This part joins a robot's hollow, welded steel upper arm to the shoulder reducer that swings it, with up to 4,000 N m. Heights count outward from its inner face, which runs 16 mm from the turret. The reducer's body is 230 mm across. Its flange, 270 mm across and 24 mm thick, seats at height 25, has twelve M10 screws on a 250 mm circle, and goes in from outside; the reducer ends at height 93. The arm's two skins meet the part at heights 6 to 14 and 92 to 97, and its edge bars reach height 102, where a round cover closes the joint. A 6 mm gauge pin in the turret, at 138 mm radius, must find the arm's zero. Yearly need: 150.

The part is a ring that must weld to the arm and hold a reducer true, so I turn it from S355. It is 294 mm across and 102 mm high. Its inner 25 mm form a thick flange with a 230 mm bore, and twelve through threads M10 take the reducer's screws. At the peak, each carries 4,000 / 0.125 / 12 = 2.7 kN sideways.

Beyond the seat, the bore opens to 274 mm, so the reducer's flange drops in with 2 mm all round. A 10 mm wall is left for the outer skin and the bars to be welded to. Its rim has four M5 threads for the cover. A reamed 6 mm hole in the inner face, 138 mm from the axis, takes the gauge pin. Welding pulls a ring out of round, so the reducer's bore and face are finished, the gauge hole reamed and the threads cut after the arm is welded and stress-relieved. Two of the cover's threads lie only 2.5 mm inside the outer skin's weld.

The part in CadQuery (millimetres):

```python
"""Shoulder hub."""

import math
import cadquery as cq

PITCH = {3: 0.5, 4: 0.7, 5: 0.8, 6: 1, 8: 1.25, 10: 1.5}  # ISO 261 coarse
LEAD = 0.5  # chamfer of the rim's edges
GAUGE_D, GAUGE_DEPTH = 6, 10


def polar(r, angle, centre=(0, 0)):
    return (centre[0] + r * math.cos(math.radians(angle)), centre[1] + r * math.sin(math.radians(angle)))


CYCLOID_BODY, CYCLOID_FLANGE_TOP, CYCLOID_CASE_PCD, CYCLOID_SCREW = 230, 44, 250, 10
CYCLOID_SCREWS = 12
CYCLOID_PILOT = 3
ARM_GAUGE_R = 138
HUB_GAUGE_AT = -105
CHEEK_IN = 95
CHEEK_T = 55
CHEEK_OUT = CHEEK_IN + CHEEK_T
CARRIER_2_Z = CHEEK_OUT - CYCLOID_PILOT
ARM_OUT = 268
HUB_WALL = 10
SHOULDER_HUB_D, SHOULDER_HUB_IN, SHOULDER_SEAT = 294, 166, CARRIER_2_Z + CYCLOID_FLANGE_TOP
SHOULDER_HUB_H = ARM_OUT - SHOULDER_HUB_IN
SEAT_H = SHOULDER_SEAT - SHOULDER_HUB_IN
RIM_SCREW, RIM_SCREW_DEPTH = 5, 11

top = cq.Workplane("XY", origin=(0, 0, SHOULDER_HUB_H))
under = cq.Workplane(cq.Plane(origin=(0, 0, 0), xDir=(1, 0, 0), normal=(0, 0, -1)))

rim = (
    cq.Workplane("XY", origin=(0, 0, SEAT_H))
    .circle(SHOULDER_HUB_D / 2)
    .circle(SHOULDER_HUB_D / 2 - HUB_WALL)
    .extrude(SHOULDER_HUB_H - SEAT_H)
    .faces(">Z").edges().chamfer(LEAD)
)

piece = (
    cq.Workplane("XY")
    .circle(SHOULDER_HUB_D / 2)
    .circle(CYCLOID_BODY / 2)
    .extrude(SEAT_H)
    .faces("<Z").edges().chamfer(1)
    .faces(">Z").edges(cq.selectors.RadiusNthSelector(0)).chamfer(1)
    .union(rim)
)

# case screws, tapped through to the seat
piece = (
    piece.copyWorkplane(under)
    .polarArray(CYCLOID_CASE_PCD / 2, 0, 360, CYCLOID_SCREWS)
    .hole(CYCLOID_SCREW, SEAT_H)
)

# rim screws: the thread, with its core drilled two pitches deeper
piece = (
    piece.copyWorkplane(top)
    .polarArray((SHOULDER_HUB_D - HUB_WALL) / 2, 45, 360, 4)
    .cboreHole(
        RIM_SCREW - PITCH[RIM_SCREW],
        RIM_SCREW,
        RIM_SCREW_DEPTH,
        RIM_SCREW_DEPTH + 2 * PITCH[RIM_SCREW],
    )
)

# lines up with the turret's when the arm is upright
piece = (
    piece.copyWorkplane(under)
    .pushPoints([polar(ARM_GAUGE_R, HUB_GAUGE_AT)])
    .hole(GAUGE_D, GAUGE_DEPTH)
)

result = piece
```
